Design the base that carries a motor's power socket above its frame, with room beneath for the wires. Positions are in mm from the socket's axis, x along the motor toward the rear; heights are from the frame's flat top.

- Socket: flange 41 square, four M3 holes at (±15.875, ±15.875); barrel 31.75 diameter, and solder cups that end 10 below the flange; O-ring 33 × 1.5 under the flange.
- The same four M3 × 30 screws reach blind threads in the frame, 5.4 deep, through the 3 thick flange, which is painted, and a 0.5 toothed washer.
- Below: a wire hole at x = 10.5 with a grommet of 15.3 diameter, and an earth screw at x = -18.5, 4.4 high.
- Four leads of 2.1 diameter need slack to be soldered with the socket lifted.
- The frame ends at x = 24.5. Grooves 3 wide and 2.2 deep, their edges rounded 0.5, run along its top, centred 20.5 and 26.7 to each side of the socket's axis.
- A 1 thick rubber gasket seals the foot.
- The socket's shell must be earthed to the frame through this part.
- IP65, cutting oil. 10,000 a year.

The leads decide the height. With the socket's flange 22 above the frame, the solder cups end 12 above it, which leaves room for loops over the earth screw. The screws then reach 4.5 into the frame.

A die casting in A380 gives the hollow, its four screw posts and the sloping, bowed front without machining. Cutting, all from the top, adds four 3.4 screw holes, a 32.6 bore for the barrel and a 36.6 recess, 1.15 deep, that squeezes the 1.5 O-ring by 23%. The screws stand outside that ring.

The hollow measures 44.5 by 33 and takes in both wire hole and earth screw. Along each side, 2 of flat frame is left between the hollow and the nearer groove, and there the gasket seals.

Two stops, 0.8 high, stand on the underside. They touch the frame, so they earth the part and limit the gasket's squeeze to 20%. The outside is painted; top and underside are masked and stay bare. The socket's flange is painted too, so the bare top alone can't be relied on to earth its shell: the toothed washers cut through that paint, and the four screws carry the earth down through this part into the frame.

The model, in CadQuery:

```python
"""Pedestal. z = 0 is the underside of its foot, which the stops hold 0.8 above the frame's flat top."""

import math
import cadquery as cq

DRAFT, CORE_DRAFT, ROOT_R = 1, 2, 0.6
CLEARANCE = {2.5: 2.7, 3: 3.4, 4: 4.5, 5: 5.5}
CORD_ROOM = 1.15
SHELL_HOLES = 31.75
SHELL_M = 3
BARREL_HOLE = 32.6
BARREL_ROOM = 6.5
SHELL_RECESS_D = 36.6
PEDESTAL_H = 21.2
FOOT_T = 2.1
PEDESTAL_BOW = 2.4
FOOT = (-33, 23.5, 22.2)
PEDESTAL_ROWS = ((FOOT_T, -29.6, 22.6, 21.4), (12, -28.4, 22.4, 21.2), (PEDESTAL_H, -25.5, 22.2, 21))
ROOM_FRONT, ROOM_REAR, ROOM_W, PEDESTAL_ROOF = -26, 18.5, 33, 4.2
STOP_W = 1.3
STOP_L = 16
STOP_H = 0.8

SHELL_SCREWS = (SHELL_HOLES / math.sqrt(2), 45, 360, 4)  # radius, first angle, sweep, count


def level(z):
    return cq.Workplane("XY", origin=(0, 0, z))


def bowed(front, rear, half, corner=2):
    """The pedestal's plan: square behind, bowed in front."""
    return (
        cq.Sketch()
        .segment((front, -half), (rear, -half))
        .segment((rear, half))
        .segment((front, half))
        .arc((front, half), (front - PEDESTAL_BOW, 0), (front, -half))
        .assemble()
        .vertices(">X")
        .fillet(corner)
        .reset()
        .vertices("<X")
        .fillet(corner / 2)
        .reset()
    )


def pedestal_casting():
    foot = level(0).placeSketch(bowed(*FOOT)).extrude(FOOT_T, taper=3 * DRAFT)
    rows = [bowed(*row).moved(cq.Location((0, 0, z))) for z, *row in PEDESTAL_ROWS]
    body = level(0).placeSketch(*rows).loft()

    _, front, rear, half = PEDESTAL_ROWS[0]
    root = cq.selectors.BoxSelector(
        (front - PEDESTAL_BOW - 0.1, -half - 0.1, FOOT_T - 0.1),
        (rear + 0.1, half + 0.1, FOOT_T + 0.1),
        boundingbox=True,
    )
    casting = foot.union(body).edges(root).fillet(ROOT_R)
    casting = casting.faces(">Z").edges().fillet(0.6)

    # The room for the leads leaves a post round each screw
    plan = (
        cq.Sketch()
        .push([((ROOM_FRONT + ROOM_REAR) / 2, 0)])
        .rect(ROOM_REAR - ROOM_FRONT, ROOM_W)
        .reset()
        .parray(*SHELL_SCREWS)
        .circle(3.8, mode="s")
        .reset()
        .clean()
        .vertices()
        .fillet(1.5)
        .reset()
    )
    room = (
        level(0)
        .placeSketch(plan)
        .extrude(PEDESTAL_H - PEDESTAL_ROOF, taper=CORE_DRAFT)
        .faces(">Z")
        .edges()
        .fillet(ROOT_R)
    )

    # Two bare stops bear on the frame: they earth the pedestal and set the gasket's squeeze
    stops = (
        level(0)
        .pushPoints([(ROOM_FRONT - STOP_W / 2, 0), (ROOM_REAR + STOP_W / 2, 0)])
        .rect(STOP_W, STOP_L)
        .extrude(-STOP_H, taper=3 * DRAFT)
    )
    return casting.cut(room).union(stops)


result = (
    pedestal_casting()
    .cut(level(PEDESTAL_H).circle(BARREL_HOLE / 2).extrude(-BARREL_ROOM))
    .cut(level(PEDESTAL_H).circle(SHELL_RECESS_D / 2).extrude(-CORD_ROOM))
    .cut(level(0).polarArray(*SHELL_SCREWS).circle(CLEARANCE[SHELL_M] / 2).extrude(PEDESTAL_H))
)
```
